- The lower cooking surface of a two-sided grill; fat must leave over its front edge only.
- Datum: rear edge x 0, centreline y 0, base shell's rim z 0 (mm).
- Cooking area at least 450 cm²; wipes clean.
- Heater: 6.6 mm tube, 815 W, loop 120 × 180 centred at x 130, underneath.
- Closed upper plate: rim at z 10, flat face at z 14.5.
- Its arms (x 2 to 19.5, y ±103 to ±121) pass through from behind and lift 20.
- Two 4.8 mm wire sleeves, one from each arm in to y ±55, along x 10, rise from z −11.5 to 8.5.
- Two hinge keepers seat at z −3: M3 screws at (38, ±93.9), 3.4 mm locating holes 7 mm either side in x. Their blades (x 2.2 to 19.5, y ±100.4 to ±101.9) rise beside the arms to z 14.
- Shell screws, 3.5 mm tapping: (22, ±80) and (182, ±112), seats at z −8.
- Also underneath: heat shield at z −7.5, M3 screws at (130, ±58); M4 earth screw at (48, 0), seat at z −6; 5 mm thermal fuse along y, centred at (178, 30), its clip on an M3 screw at (166, 30), seat at z −4.5.
- 300,000 a year; whole grill at most 2.8 kg.

Heat spreading, screw seats and a heater channel in one piece point to die-cast aluminium A380 with a PTFE coat. The skin is 2 mm, to save mass.

Seventeen ribs, 3.5 mm high at 14.5 mm pitch, run front to back and leave grooves for the fat. A rim closes three sides; the front rolls over a 10 mm radius into a turned-down lip. Inside the rim, 199 × 259 mm gives 515 cm².

The arm notches are open at the rear, so a finished lid can slide in. A curb stands round each notch above, and a drip edge below. Between them a hollow ridge covers the wire sleeves. Its top is at z 13, 1.5 mm under the closed upper plate, and its roof inside at 11.3 clears the raised sleeves by 0.4 mm.

Underneath, the heater lies in a channel with upright lips. A punch upsets them from 2.35 to 2 mm high to grip the tube. Cast pips locate the keepers.

CAD program (CadQuery, mm):

```python
"""Lower plate."""

from math import radians, tan
import cadquery as cq

HALF = 142  # half the width of the plates
SKIN = 2  # plates
GAP = 0.8  # air between a shell's rim and its plate
CAST_PILOT = 3.1
PIVOT_X, PIVOT_LOW = 10, -11.5  # in the base, lid shut
FLOAT = 20
ARM_Y, ARM_W = 112, 18
ARM_IN, ARM_OUT = ARM_Y - ARM_W / 2, ARM_Y + ARM_W / 2
COLLAR_T = 1
PIN_SEAT, SIDE_PLAY = ARM_IN + 0.4, 0.5  # the collar of each hinge pin lies on the drafted arm, and runs against the keeper
SLEEVE_D = 4.8
LOWER_FACE = 4.5
LOWER_BACK = LOWER_FACE - SKIN
LOWER_RIM = 10
RIM_X, RIM_Y, RIM_TOP = 30, 134, 3.1
RIB_H, RIB_W, RIB_PITCH, RIBS, RIB_X = 3.5, 5.2, 14.5, 17, (42, 226)
LOWER_TOP = [(0.5, LOWER_FACE), (241.5, LOWER_FACE, 10), (244.5, -10.5)]
LOWER_EDGE = [(0.3, GAP), (237.6, GAP, 6.5), (238, -9.5)]
LOWER_UNDER = [(-5, LOWER_BACK), (239.8, LOWER_BACK, 8), (243.3, -15)]
LOWER_RIM_SIDE = [(0, LOWER_RIM), (234.5, LOWER_RIM, 9), (238.6, 1.6), (233, 4), (0, 4)]
RIDGE, CURB_TOP = [(PIVOT_X - 5.4, -0.5), (PIVOT_X + 5.4, -0.5), (PIVOT_X + 4.8, 8.5, 4.6), (PIVOT_X - 4.8, 8.5, 4.6)], 6
CURB_X, NOTCH_X, NOTCH_Y = (2.5, 26), 22, (96, ARM_OUT + 1.6)
DRIP_T = 1.6  # an edge under each notch, from which water drips clear
HEATER_X, HEATER_L, HEATER_W, HEATER_R = 130, 120, 180, 25
TUBE_D, TUBE_Z, HEATER_GAP = 6.6, 4.3, 24
LIP_T, LIP_H, LIP_SET = 1.6, 2.35, 2  # the channel's lips: their height as cast, and as staked
SHIELD_Z = 10
SHIELD_SCREWS = [(HEATER_X, y) for y in (-58, 58)]
SHIELD_RESTS = [(HEATER_X + dx, y) for dx in (-38, 38) for y in (-66, 66)]
BOSS_H = 7
EARTH, EARTH_H = (48, 0), 8.5
FUSE_X = 178
FUSE_Y = -30
FUSE_D = 5
CLIP_X = 166
CHANNEL_X = HEATER_X + HEATER_L / 2 - TUBE_D / 2 - 1  # in the inner wall of its front leg
FUSE_Z = BOSS_H - FUSE_D / 2 + 0.35  # the clip is sprung by 0.35
KEEPER_T = 1.5
KEEPER_Y = PIN_SEAT - COLLAR_T - SIDE_PLAY  # its face toward the arm
KEEPER_HOLES = (31, 38, 45)
KEEPER_REACH = 8
KEEPER_PIP = 3.25
KEEPER_SEAT = 5.5
PITCH, RUN_OUT = {3: 0.5, 4: 0.7}, 1.1
KEEPER_SCREWS = [(KEEPER_HOLES[1], s * (KEEPER_Y - KEEPER_REACH)) for s in (1, -1)]
SHARED_TAPS = [*[(x, y, SHIELD_Z, 3, 6.5) for x, y in SHIELD_SCREWS], (*EARTH, EARTH_H, 4, 8), (CLIP_X, FUSE_Y, BOSS_H, 3, 6.4)]
LOWER_TAPS = SHARED_TAPS + [(x, y, KEEPER_SEAT, 3, 5.2) for x, y in KEEPER_SCREWS]
CUP_H = 10.5
CUP_FLANGE_T = 1.5
CUP_SEAT = CUP_H - CUP_FLANGE_T
PILOT_DEPTH = 8.5
FLOOR_MID = -17
BASE_SCREWS = [(x, s * y) for x, y in ((22, 80), (182, 112)) for s in (-1, 1)]
BASE_BOSS_Z = FLOOR_MID + CUP_SEAT


def outline(corners):
    """A sketch through corners (x, y), or (x, y, radius)."""
    points = [c[:2] for c in corners]
    sketch = cq.Sketch().polygon([*points, points[0]])
    for x, y, radius in (c for c in corners if len(c) == 3):
        sketch = sketch.vertices(cq.selectors.NearestToPointSelector((x, y, 0))).fillet(radius).reset()
    return sketch


def across(corners, y0=-200, y1=200):
    """A side profile (x, z), extruded across the grill."""
    return cq.Workplane("XZ", origin=(0, y1, 0)).placeSketch(outline(corners)).extrude(y1 - y0)


def under(line, to=-100):
    """The side profile between a line and the height `to`."""
    return [*line, (line[-1][0], to), (line[0][0], to)]


def block(x0, x1, y0, y1, z0, z1, draft=0, r=0):
    """A block that has its sizes at z0 and narrows toward z1."""
    plane = cq.Plane(((x0 + x1) / 2, (y0 + y1) / 2, z0), (1, 0, 0), (0, 0, z1 - z0))
    sketch = cq.Sketch().rect(x1 - x0, y1 - y0)
    if r:
        sketch = sketch.vertices().fillet(r).reset()
    return cq.Workplane(plane).placeSketch(sketch).extrude(abs(z1 - z0), taper=draft)


def post(x, y, d, z0, z1, draft=0):
    """A boss or hole that has its diameter at z0 and narrows toward z1 (widens, if the draft is negative)."""
    h, start, along = abs(z1 - z0), cq.Vector(x, y, z0), cq.Vector(0, 0, 1 if z1 > z0 else -1)
    if draft:
        return cq.Workplane(obj=cq.Solid.makeCone(d / 2, d / 2 - h * tan(radians(draft)), h, start, along))
    return cq.Workplane(obj=cq.Solid.makeCylinder(d / 2, h, start, along))


def rod(d, start, along, length):
    return cq.Workplane(obj=cq.Solid.makeCylinder(d / 2, length, cq.Vector(*start), cq.Vector(*along)))


def group(solids):
    """The solids on one stack, to be added or cut together."""
    return cq.Workplane().newObject([s.val() for s in solids])


def both(*solids):
    """The solids and their mirror images on the other side of the grill."""
    return [*solids, *[s.mirror("XZ") for s in solids]]


def blended(solid, land, radius=1):
    """A solid that stands on z = 0, filleted into a thin land of the face below it."""
    foot = solid.val()

    def at_foot(edge):
        middle = edge.positionAt(0.5)
        return abs(middle.z) < 1e-6 and foot.distance(cq.Vertex.makeVertex(*middle.toTuple())) < 1e-4

    return solid.union(land).edges().filter(at_foot).fillet(radius)


def on_lower(solid):
    """A feature of a plate's back, placed on the lower plate."""
    return solid.rotate((0, 0, 0), (1, 0, 0), 180).translate((0, 0, LOWER_BACK))


def along_heater(section):
    """A section about the heater's centre, swept round its loop."""
    rear, front, y, r = HEATER_X - HEATER_L / 2, HEATER_X + HEATER_L / 2, HEATER_W / 2, HEATER_R
    path = (
        cq.Workplane("XY", origin=(0, 0, TUBE_Z))
        .moveTo(rear, HEATER_GAP)
        .lineTo(rear, y - r)
        .tangentArcPoint((rear + r, y), relative=False)
        .lineTo(front - r, y)
        .tangentArcPoint((front, y - r), relative=False)
        .lineTo(front, -y + r)
        .tangentArcPoint((front - r, -y), relative=False)
        .lineTo(rear + r, -y)
        .tangentArcPoint((rear, -y + r), relative=False)
        .lineTo(rear, -HEATER_GAP)
        .wire()
    )
    return cq.Workplane("XZ", origin=(rear, HEATER_GAP, TUBE_Z)).placeSketch(section).sweep(path)


def heater_tube():
    return along_heater(cq.Sketch().circle(TUBE_D / 2))


def lip_section(staked, side):
    """A lip stands upright on each wall of the channel as cast; a punch that backs its outside upsets it onto the heater"""
    r, draft = TUBE_D / 2, (LIP_SET if staked else LIP_H) * tan(radians(2))
    if not staked:
        corners = [(r, 0), (r + LIP_T, 0), (r + LIP_T - draft, LIP_H), (r + draft, LIP_H)]
        return outline([(side * x, z) for x, z in corners])
    corners = [(0, 0), (r + LIP_T, 0), (r + LIP_T - draft, LIP_SET), (0, LIP_SET)]
    return outline([(side * x, z) for x, z in corners]).circle(r, mode="s")


def heater_channel(staked):
    """On the back of each plate"""
    rear, front, y, side = HEATER_X - HEATER_L / 2, HEATER_X + HEATER_L / 2, HEATER_W / 2, TUBE_D / 2 + 2.3
    channel = (
        block(rear - side, front + side, -y - side, y + side, -0.5, TUBE_Z, 5, HEATER_R + side)
        .cut(block(rear + side - 0.4, front - side + 0.4, -y + side - 0.4, y - side + 0.4, TUBE_Z, -1, 5, HEATER_R - side + 0.4))
        .cut(block(rear - 10, rear + 10, -HEATER_GAP - 4, HEATER_GAP + 4, TUBE_Z + 1, -1, 5))
    )
    channel = blended(channel, block(rear - 8, front + 8, -y - 8, y + 8, 0, -0.5), 0.8).cut(heater_tube())
    ends = block(rear - 10, rear + 10, -HEATER_GAP - 5.5, HEATER_GAP + 5.5, TUBE_Z + 5, 0, 5)
    return channel.union(group([along_heater(lip_section(staked, s)).cut(ends) for s in (1, -1)]))


def rim(height, rear):
    """Round three sides of a cooking face, standing on z = 0."""
    inner = RIM_Y - RIM_TOP
    wall = block(rear, 270, -RIM_Y, RIM_Y, -0.5, height, 8, 12).cut(block(rear + RIM_TOP, 280, -inner, inner, height, -1, 12, 9))
    flat = wall.intersect(block(0, RIB_X[1] + 4, -HALF, HALF, -1, 20))
    return wall.union(blended(flat, block(rear - 2, RIB_X[1] + 6, -RIM_Y - 2, RIM_Y + 2, 0, -0.5)))


def ribs():
    """Blended into the cooking face at z = 0."""
    rib = (
        cq.Workplane("XY")
        .slot2D(RIB_X[1] - RIB_X[0] + RIB_W, RIB_W)
        .extrude(RIB_H, taper=18)
        .edges(">Z")
        .fillet(1)
    )
    x, y = (RIB_X[1] - RIB_X[0]) / 2 + 4.5, 4.5
    one = blended(rib, block(-x, x, -y, y, 0, -0.5))
    return [one.translate((sum(RIB_X) / 2, (k - RIBS // 2) * RIB_PITCH, 0)) for k in range(RIBS)]


def bosses(taps):
    return [post(x, y, d + 3.2, top, -0.5, -2) for x, y, top, d, depth in taps]


def blind_boss(x, y, height):
    """Cored for a screw of a shell"""
    return post(x, y, 7, height, -0.5, -2).cut(post(x, y, CAST_PILOT, height, height - PILOT_DEPTH, 1.5))


def back_features(taps, staked):
    """What both plates have on their backs"""
    y0, y1 = FUSE_Y - 7, FUSE_Y + 7
    bed = block(FUSE_X - 3.1, FUSE_X + 3.1, y0, y1, -0.5, FUSE_Z - 1.4, 3).cut(rod(FUSE_D, (FUSE_X, y0 - 1, FUSE_Z), (0, 1, 0), 16))
    pad = block(FUSE_X, CHANNEL_X, y0 - 1, y1 + 1, -0.5, 1.6, 3)
    return [heater_channel(staked), *bosses(taps), bed, pad, *[post(x, y, 3, SHIELD_Z, -0.5, -2) for x, y in SHIELD_RESTS]]


def keeper_seat(x, y):
    """Two pips set the keeper square"""
    rib = block(KEEPER_HOLES[0] - 2.2, KEEPER_HOLES[2] + 2.2, y - 2.2, y + 2.2, KEEPER_SEAT, -0.5, -2, 2)
    return rib.union(group([post(pip, y, KEEPER_PIP, KEEPER_SEAT, KEEPER_SEAT + KEEPER_T - 0.2, 2) for pip in KEEPER_HOLES[::2]]))


def tapped(taps):
    return [post(x, y, d, top, top - depth).union(post(x, y, d - PITCH[d], top, top - depth - RUN_OUT)) for x, y, top, d, depth in taps]


def ridge_room():
    """The hollow of the ridge, into which the sleeved wires rise with the lid."""
    roof = PIVOT_LOW + FLOAT + SLEEVE_D / 2 + 0.4
    return across([(PIVOT_X - 3.4, 0), (PIVOT_X + 3.4, 0), (PIVOT_X + 2.9, roof, 2.7), (PIVOT_X - 2.9, roof, 2.7)], -ARM_Y, ARM_Y)


def plate_room():
    return across(under(LOWER_UNDER)).intersect(block(1.4, 280, -HALF + 1.1, HALF - 1.1, -16, 5, 3, 7))


def arm_notch():
    return block(-10, NOTCH_X, *NOTCH_Y, 15, -1, 2)


def make_lower_plate(staked=True, drilled=True):
    plate = (
        across([*LOWER_TOP, *LOWER_EDGE[::-1]])
        .intersect(block(0, 270, -HALF - 0.3, HALF + 0.3, -12, 20, 1.5, 8))
        .cut(plate_room())
        .union(rim(LOWER_RIM - LOWER_FACE, RIM_X).translate((0, 0, LOWER_FACE)).intersect(across(LOWER_RIM_SIDE)))
    )
    # ridge over the hinge wires, and a curb above and a drip edge below each notch
    ridge = blended(across(RIDGE, -ARM_Y, ARM_Y), block(2, 18, -ARM_Y - 2, ARM_Y + 2, 0, -0.5))
    curb = block(*CURB_X, NOTCH_Y[0] - 3, NOTCH_Y[1] + 4, LOWER_FACE - 0.5, CURB_TOP, 30, 3)
    drip = block(1, NOTCH_X + DRIP_T - 0.4, NOTCH_Y[0] - DRIP_T + 0.4, NOTCH_Y[1] + DRIP_T - 0.4, LOWER_BACK + 0.5, GAP, 3)
    plate = plate.union(group([ridge.translate((0, 0, LOWER_FACE)), *both(curb, drip)]))
    plate = plate.cut(group([ridge_room(), *both(arm_notch())]))
    back = [*back_features(LOWER_TAPS, staked), *[keeper_seat(*spot) for spot in KEEPER_SCREWS]]
    back += [blind_boss(x, y, LOWER_BACK - BASE_BOSS_Z) for x, y in BASE_SCREWS]
    plate = plate.union(group([*[on_lower(s) for s in back], *[rib.translate((0, 0, LOWER_FACE)) for rib in ribs()]]))
    if drilled:
        plate = plate.cut(group([on_lower(hole) for hole in tapped(LOWER_TAPS)]))
    return plate


result = make_lower_plate()
```
